This part carries the upright hinge of a toy robot's left arm, which a cam swings and a spring returns. Datum: the shoulder's centre on the motor plate's outer face; X outward, Y to the rear, Z up.

- Hinge pin: at X 9.04, Y 0, 2.0 mm thick, with a 1.2 mm tail at its lower end. The lever on it is 9.0 mm high, centred on Z 0.
- Two 1.6 mm rivet shanks stand out of the plate at Y 9.8, Z −0.2 and Y 12.0, Z −20.1.
- The robot's side sheet has its inner face at X 11.3. Its slots, 2.5 × 0.6 mm, are at Y −7.5 and 9.5, Z 4.75.
- The return spring is 3.0 mm outside and 2.6 mm inside. It presses toward the plate at Y 5.4, Z 0.
- Forward of Y 0 a leg works in the first 2 mm. At the datum the end of a shaft, 4 mm across, stands 1.3 mm out of the plate.
- If the arm is blocked, the cam pushes the lever forward with 12 N at Z −14.
- 50,000 a year.

The hinge must keep its place to the cam, and the cam belongs to the motor. So the bracket is riveted to the plate by both shanks, and the thin side sheet only steadies it, until the arm is blocked: two tabs on the upper flange and one on the lower go through its slots and are folded down.

The form is a channel of 0.3 mm steel DC01, stamped, folded and zinc-plated. A web lies on the plate, behind the leg, and reaches down to the lower rivet. Two flanges run out to the pin with 9.2 mm between them, which gives the lever 0.1 mm at each end. The upper hole takes the 2 mm pin. The lower one takes only its tail, so the pin stands on that flange.

Where they leave the web, the flanges are 4.4 mm wide. The cam pushes far below them, so the lower one carries 12 × (14 + 4.75) / 9.5 = 24 N, 8.7 mm out. Held by the web alone, it would see 24 × 8.7 / (0.3 × 4.4² / 6) = 216 MPa, near the yield of soft steel.

The web is weaker still. The lower flange would twist it with 24 × 8.7 = 209 N·mm: 209 / (4.4 × 0.3² / 3) = 1580 MPa, where soft steel yields in shear at some 130 MPa. The plate backs only the web's front edge. So the lower flange is tied to the side sheet too, by a tab on its outer edge at Y 6.4. At Y 9.5, below the upper one, the tab would run into the web's lower arm in the flat blank. The tab takes 24 × 8.7 / 11 = 19 N, which leaves the flange a bending moment of 5 × 8.7 = 44 N·mm, at most 45 MPa.

The upper flange is pushed back with 24 − 12 = 12 N and would twist the web too: 12 × 8.7 / (4.4 × 0.3² / 3) = 790 MPa. In slots 2.5 mm long its 1.6 mm tabs can move (2.5 − 1.6) / 2 = 0.45 mm before they meet the ends. That turns the flange by 0.45 / 11, over the 4.75 mm to the web's middle: 79,000 × 0.3 × 0.45 / 11 / 4.75 = 204 MPa, which is too late to spare the web. A slot 1.9 mm long leaves 0.15 mm, and 68 MPa.

So two things are asked of the side sheet's designer, both with square ends: a new slot for the lower tab, 1.9 × 0.6 mm, at Y 6.4, Z −4.75, and the upper slot at Y 9.5 cut only 1.9 mm long. The upper tab there takes 12 × 8.7 / 11 = 9.5 N. The lower slot's end bears its 19 N on 0.3 × 0.2 mm, which is 317 MPa, and may dent, so a blocked arm must be tested. The model below doesn't show the side sheet with its slots.

A pip 0.6 mm high, raised from the web, sits inside the spring's end and keeps it in place.

CAD program (CadQuery, mm):

```python
"""Arm bracket. X counts from the robot's middle, 5.46 mm inside the brief's datum; Y and Z are the brief's."""

import math
import cadquery as cq

TIN, STIFF, PLATE = 0.2, 0.3, 0.46  # sheet of shell, brackets and motor
TAB_W = 1.6
TAB_L = 1.3
PLAY = 0.1
SIDE_X = 17
RIVET_D = 1.6
SHOULDER = cq.Vector(1, 38.5)
INSIDE = 5  # half the room between the plates
OUTSIDE = INSIDE + PLATE
MODULE = 0.3
PINION = 8
MAIN_TEETH = 64
CLOSER = 0.05  # the centres stand this much short; under load the pivots' play opens them
CRANK = cq.Vector(-5, 24)
PIVOT_D = 1.2
ARBOR_R = MODULE * (MAIN_TEETH + PINION) / 2 - CLOSER
ARBOR = CRANK + cq.Vector(ARBOR_R * math.cos(math.radians(18)), ARBOR_R * math.sin(math.radians(18)))
SPRING_R = 3.1
SPRING_STEP = 0.23
HALF_TURNS = 28
SPRING_TAIL = 5.6
EYE_R = 1.4
LONG_PILLARS = [
    ARBOR + cq.Vector(SPRING_TAIL, SPRING_R + HALF_TURNS * SPRING_STEP + EYE_R),
    cq.Vector(13, 18.4),
]
HINGE_X = 14.5
HINGE_D = 2
LEVER_H = 9
BRACKET_TABS = (-7.5, 9.5)  # from the shoulder
SEAT_Y = 5.4
RETURN_X = OUTSIDE + STIFF

BRACKET_Z = LEVER_H / 2 + PLAY + STIFF / 2  # of the bracket's flanges, from the shoulder


def tab(x, y, z):
    """A tab that passes through the side along +X and is folded down to -Z."""
    inner, outer = STIFF / 2, 1.5 * STIFF
    bend_x, bend_z = x + TIN - inner, z - STIFF
    tip_z = bend_z - (TAB_L - inner)
    return (
        cq.Workplane("XZ", origin=(0, y, 0))
        .moveTo(x, bend_z + outer)
        .lineTo(bend_x, bend_z + outer)
        .tangentArcPoint((bend_x + outer, bend_z), relative=False)
        .lineTo(bend_x + outer, tip_z)
        .lineTo(bend_x + inner, tip_z)
        .lineTo(bend_x + inner, bend_z)
        .tangentArcPoint((bend_x, bend_z + inner), relative=False)
        .lineTo(x, bend_z + inner)
        .close()
        .extrude(TAB_W / 2, both=True)
    )


def bracket_plain():
    """The motor plate's two rivet shanks hold it, so that the lever keeps its place at the cam; two tabs above and one below tie it to the side."""
    wall_x, root = SIDE_X - TIN, (2.8, 7.2)
    top, foot = (at - SHOULDER for at in LONG_PILLARS)

    # web with its two bends
    depth, height = root[1] - root[0], 2 * BRACKET_Z + STIFF
    part = (
        cq.Workplane("XY", origin=(OUTSIDE, root[0], -height / 2))
        .box(8 - OUTSIDE, depth, height, centered=False)
        .edges("|Y and <X")
        .fillet(2 * STIFF)
    )
    room = (
        cq.Workplane("XY", origin=(RETURN_X, root[0], STIFF - height / 2))
        .box(8 - RETURN_X, depth, height - 2 * STIFF, centered=False)
        .edges("|Y and <X")
        .fillet(STIFF)
    )
    part = part.cut(room)

    # arm along the motor plate
    plane = cq.Workplane("YZ", origin=(OUTSIDE, 0, 0))
    run = foot - top
    arm = (
        plane.center((top.x + foot.x) / 2, (top.y + foot.y) / 2)
        .slot2D(run.Length + 4.4, 4.4, math.degrees(math.atan2(run.y, run.x)))
        .extrude(STIFF)
    )
    neck = plane.center((root[0] + top.x) / 2, 0).rect(top.x - root[0], 6).extrude(STIFF)
    rivets = (
        plane.pushPoints([(top.x, top.y), (foot.x, foot.y)])
        .circle((RIVET_D + PLAY) / 2)
        .extrude(STIFF)
    )
    part = part.union(arm.union(neck).cut(rivets))

    # flanges
    for z in (BRACKET_Z, -BRACKET_Z):
        flange = (
            cq.Workplane("XY", origin=(0, 0, z))
            .polyline([(8, root[0]), (12, -2.6), (wall_x, -2.6), (wall_x, root[1]), (8, root[1])])
            .close()
            .extrude(STIFF / 2, both=True)
        )
        part = part.union(flange)
    strip = (
        cq.Workplane("XY", origin=(wall_x - 3 / 2, sum(BRACKET_TABS) / 2, BRACKET_Z))
        .rect(3, BRACKET_TABS[1] - BRACKET_TABS[0] + 4)
        .extrude(STIFF / 2, both=True)
    )
    part = part.union(strip)
    for y in BRACKET_TABS:
        part = part.union(tab(wall_x, y, BRACKET_Z))
    # the lower flange's own tie, which spares the web; further back it would meet the arm in the flat blank
    part = part.union(tab(wall_x, root[1] - TAB_W / 2, -BRACKET_Z))

    # hinge holes
    hinge = cq.Workplane("XY", origin=(HINGE_X, 0, 0))
    part = part.cut(hinge.circle((PIVOT_D + PLAY / 2) / 2).extrude(-LEVER_H))
    return part.cut(hinge.circle((HINGE_D + PLAY / 2) / 2).extrude(LEVER_H))


SEAT_R, SEAT_H = 0.5, 0.6  # the pip that seats the return spring, with walls at 45 degrees
boss = cq.Workplane(
    obj=cq.Solid.makeCone(
        SEAT_R + SEAT_H, SEAT_R, SEAT_H, cq.Vector(RETURN_X, SEAT_Y, 0), cq.Vector(1, 0, 0)
    )
)

result = bracket_plain().union(boss).cut(boss.translate((-STIFF, 0, 0)))
```
